The moving top of a small lift carries a 4 kg payload on M4 threads at 25 mm pitch and covers the mechanism. From the centre of the mounting face, it hangs on four guide blocks whose outer faces are at y = ±55.5, centred at x = -28.6, z = 24.5 and x = 28.6, z = 14.5, with M2 threads on 12 x 8 mm turned 10 degrees; 1 mm shims go behind the rear ones. Each block is 22.5 mm long on the slope, 17 mm across it and 6.5 mm thick, or 8 mm with the rail it rides on. An upright guide rail at x = -71.5, y = -10 takes M3 screws at z = 8.5 and 26.5. The table moves from 3.5 mm below this position to 1.8 mm above. Sloping rails beside the blocks reach z = 31.6 at their -x ends, which run out to x = -69.9 when the table is lowest. A fixed connector panel at the +x end is 44 mm wide and 20 mm high. Four mounting bolts at x = ±48, y = ±37.5 need access from above. 300 a year.

A shell milled from one 6061 block gives a flat top and square seats for the guides, and is anodised. It measures 163 x 133 x 35.5 mm and starts at z = 4.5, so it clears the mounting face by 1 mm at its lowest.

The front wall is 11 mm thick and the rear one 10 mm, which leaves room for the shims. M2 x 10 screws, sunk 3 mm, then enter both rows of blocks by 2 mm.

The top is 6 mm thick, all thread for the payload. Over the high ends of the rails and the two blocks at x = -28.6, two niches go 2 mm deeper; without them the rails would strike the ceiling at the lowest position, and the corners of these blocks, at z = 34.9, would foul it by 0.9 mm at any height. Where a niche runs under a cover-strip recess only 2 mm remains, a thin spot that carries no thread.

Those recesses hide 8 mm holes to the mounting bolts. A notch 46 mm wide clears the connector panel. The -x end has a shallow outside recess.

The model, in build123d:

```python
"""Lift table. A shell over the lift's works, hung on the sloped blocks by its side screws."""

from itertools import product as grid
from typing import NamedTuple
from build123d import *

UP = (0, 0, 1)
LEFT = (-1, 0, 0)
BACK = (0, 1, 0)
FRONT = (0, -1, 0)
BELOW = (Align.CENTER, Align.CENTER, Align.MAX)
CUT = Mode.SUBTRACT
PITCH = {2: 0.4, 2.5: 0.45, 3: 0.5, 4: 0.7, 5: 0.8, 6: 1}
CLEAR = {2: 2.4, 2.5: 2.9, 3: 3.4, 4: 4.5, 6: 6.6}
HEAD_ROOM = {2: 4.2, 3: 6, 4: 8, 6: 11}
SINK = {2.5: 4.8, 3: 6.7}


class Holes(NamedTuple):
    """A pattern of like holes: their mouths, and the way these face."""
    name: str
    points: list
    out: tuple
    d: float
    depth: float
    tapped: bool = False
    through: bool = False
    counterbore: tuple = ()
    countersink: float = 0
    reamed: bool = False

    def places(self, rise=0):
        return [Plane(Vector(p) + Vector(self.out) * rise, z_dir=self.out).location for p in self.points]

    def seats(self):
        return self.places(-self.counterbore[1] if self.counterbore else 0)


def pm(*sizes):
    return sorted({s * size for size in sizes for s in (-1, 1)})


def row(count, pitch):
    return [(i - (count - 1) / 2) * pitch for i in range(count)]


def at(*axes):
    return list(grid(*[a if isinstance(a, list) else [a] for a in axes]))


def threads(name, points, out, m, depth, through=False):
    return Holes(name, points, out, m, depth, True, through)


def screw_holes(name, points, out, m, depth, sunk=0, countersunk=False):
    return Holes(name, points, out, CLEAR[m], depth, False, True, (HEAD_ROOM[m], sunk) if sunk else (), SINK[m] if countersunk else 0)


TABLE_L = 163
TABLE_W = 133
TABLE_R = 10
TABLE_LOW = 4.5
TABLE_TOP = 40
TABLE_WALL, END_WALL, CEILING, CAVITY_R = 11, 10, 34, 6.5
SHIM_T = 1  # ground to the gap that is measured between the rear blocks and their wall
CAVITY_X, CAVITY_YS = TABLE_L / 2 - END_WALL, (TABLE_WALL - TABLE_W / 2, TABLE_W / 2 - TABLE_WALL + SHIM_T)
NICHE_X, NICHE_W, NICHE_TOP, NOTCH_W, NOTCH_TOP = -8, 16, 36, 46, 24.5
STRIP_L = 109
STRIP_W = 15.5
STRIP_R = 6
STRIP_Y = 38.5
STRIP_RECESS = 2
STRIP_SCREWS = [(-40.5, -4.5), (9, 3.5), (40.5, -4.5)]
RECESS_AT, RECESS, RECESS_R = (16, 13.5), (11, 16, 2), 3.5
SLOPE = 10
SLOPE_Z = 19.5
SLOPE_BLOCKS = 29
BLOCK_H = 8
BLOCK_HOLES = at(pm(4), pm(6))
UPRIGHT_Y = -10
UPRIGHT_SCREWS = [8.5, 26.5]
WEDGE_Y = -CAVITY_YS[0] - BLOCK_H
BOLT_X, BOLT_Y = 48, 37.5
LIFT_BOLTS = at(pm(BOLT_X), pm(BOLT_Y))
SLOPED_RAILS = [Pos(0, s * WEDGE_Y, SLOPE_Z) * Rot(0, SLOPE, 0) * Rot(-s * 90, 0, 0) for s in (-1, 1)]
SLOPED_BLOCKS = [[rail * Pos(x) for x in pm(SLOPE_BLOCKS)] for rail in SLOPED_RAILS]
SIDE_SCREWS = [screw_holes("sloped blocks", [tuple((b * Pos(x, y, BLOCK_H + TABLE_WALL)).position) for b in blocks for x, y in BLOCK_HOLES],
                           out, 2, TABLE_WALL, 3) for blocks, out in zip(SLOPED_BLOCKS, (FRONT, BACK))]
END_SCREWS = screw_holes("upright rail", at(-TABLE_L / 2, UPRIGHT_Y, UPRIGHT_SCREWS), LEFT, 3, END_WALL, 4)
STRIP_THREADS = threads("cover strips", [(x, s * (STRIP_Y + y), TABLE_TOP - STRIP_RECESS) for s in (-1, 1) for x, y in STRIP_SCREWS],
                        UP, 2.5, TABLE_TOP - STRIP_RECESS - CEILING, True)
TOP_M4 = at(pm(37.5), pm(0, 25)) + at(pm(12.5), row(5, 12.5)) + at(25, pm(25, 50)) + at(17, pm(28)) + at(-31, 0)
TOP_M3 = at([-30, 20], pm(12.5)) + at([-17.5, 7.5], pm(25))
TABLE_HOLES = [  # the top takes screws 8 deep
    threads("payload", [(x, y, TABLE_TOP) for x, y in TOP_M4], UP, 4, TABLE_TOP - CEILING, True),
    threads("payload", [(x, y, TABLE_TOP) for x, y in TOP_M3], UP, 3, TABLE_TOP - CEILING, True),
    threads("end row", at(-75, pm(25, 50), TABLE_TOP), UP, 4, 8),
    Holes("way to the lift bolts", [(x, y, TABLE_TOP - STRIP_RECESS) for x, y in LIFT_BOLTS], UP, HEAD_ROOM[4], STRIP_THREADS.depth, through=True),
    STRIP_THREADS, END_SCREWS, *SIDE_SCREWS]


def span(u0, u1, v0, v1, r=0, mode=Mode.ADD):
    """A rectangle of the open sketch, given by its edges."""
    with Locations(((u0 + u1) / 2, (v0 + v1) / 2)):
        return RectangleRounded(abs(u1 - u0), abs(v1 - v0), r, mode=mode) if r else Rectangle(abs(u1 - u0), abs(v1 - v0), mode=mode)


def drill(*patterns):
    """Cuts hole patterns in the open part; a blind thread is drilled two pitches deeper."""
    for holes in patterns:
        with Locations(*holes.places()):
            Cylinder(holes.d / 2, holes.depth, align=BELOW, mode=CUT)
            if holes.tapped and not holes.through:
                Cylinder((holes.d - PITCH[holes.d]) / 2, holes.depth + 2 * PITCH[holes.d], align=BELOW, mode=CUT)
            if holes.counterbore:
                Cylinder(holes.counterbore[0] / 2, holes.counterbore[1], align=BELOW, mode=CUT)
            if holes.countersink:
                Cone(holes.d / 2, holes.countersink / 2, (holes.countersink - holes.d) / 2, align=BELOW, mode=CUT)


def table_niches():
    """Room over the high ends of the sloped guides."""
    with BuildSketch() as plan:
        for y, inward in zip(CAVITY_YS, (NICHE_W, -NICHE_W)):
            span(-CAVITY_X, NICHE_X, y, y + inward, CAVITY_R)
    return plan.sketch


niches = table_niches()
with BuildPart() as table:
    with BuildSketch(Plane.XY.offset(TABLE_LOW)):
        RectangleRounded(TABLE_L, TABLE_W, TABLE_R)
    extrude(amount=TABLE_TOP - TABLE_LOW)
    with BuildSketch():
        span(*pm(CAVITY_X), *CAVITY_YS, CAVITY_R)
    extrude(amount=CEILING, mode=CUT)
    extrude(niches, NICHE_TOP, UP, mode=CUT)
    with BuildSketch():
        span(CAVITY_X, TABLE_L / 2, *pm(NOTCH_W / 2))
    extrude(amount=NOTCH_TOP, mode=CUT)
    with BuildSketch(Plane.XY.offset(TABLE_TOP)):
        with Locations(*at(0, pm(STRIP_Y))):
            RectangleRounded(STRIP_L, STRIP_W, STRIP_R)
    extrude(amount=-STRIP_RECESS, mode=CUT)
    with BuildSketch(Plane.YZ.offset(-TABLE_L / 2)):
        with Locations(RECESS_AT):
            RectangleRounded(*RECESS[:2], RECESS_R)
    extrude(amount=RECESS[2], mode=CUT)
    drill(*TABLE_HOLES)

result = table.part
```
